- Job: keep the inner rings of two ball bearings apart in a small motor, so that a screw can clamp them on the shaft without loading the balls.
- Bearings: 5 x 11 x 5 mm. Inner rings are 6.9 mm across; outer rings begin at 7.3 mm and stand still.
- The outer rings rest on shoulders 12.5 mm apart, each placed within 0.015 mm. The bearings have 0.06 mm of end play to take up any mismatch.
- The sleeve turns with the shaft, 4.99 mm across, inside a fixed 9.6 mm bore, at up to 15,900 rpm.
- At assembly it lies loose between the bearings until the shaft is pushed in from above. The shaft must find its way through.
- Quantity: 8,000 a year.

Length is what matters here. It is 12.5 mm, held to plus or minus 0.015 mm. With the two shoulders' own tolerance the mismatch is at most 0.045 mm, inside the 0.06 mm of end play.

The ends are 6.9 mm across, the same as the inner rings, so they press on those and clear the standing outer rings by 0.2 mm all round. The bore is 5.1 mm, free on the shaft.

A loose sleeve of that size could drop 1.35 mm sideways in the 9.6 mm bore and block the shaft. A belt in the middle, 9.2 mm across and 3 mm long, limits that to 0.2 mm, and a 0.3 mm chamfer at the top of the bore catches the shaft's end. Once clamped, the belt runs clear.

It is turned from aluminium 6061-T6 bar, drilled, parted off and faced to length.

CAD program (build123d, mm):

```python
"""Bearing sleeve."""

from build123d import *

TUBE_TOP = 26
BEARING_W = 5
INNER_RING_D = 6.9
BEARING_Z = (3.5, TUBE_TOP - BEARING_W)
SPACING_L, SPACING_BORE, BELT_D, BELT_L = BEARING_Z[1] - BEARING_Z[0] - BEARING_W, 5.1, 9.2, 3
LEAD_IN = 0.3
BASE_UP = (Align.CENTER, Align.CENTER, Align.MIN)

with BuildPart() as sleeve:
    Cylinder(INNER_RING_D / 2, SPACING_L, align=BASE_UP)
    with Locations((0, 0, SPACING_L / 2)):
        Cylinder(BELT_D / 2, BELT_L)
    Hole(SPACING_BORE / 2)
    chamfer(sleeve.faces().sort_by(Axis.Z)[-1].inner_wires()[0].edges(), LEAD_IN)

result = sleeve.part
```
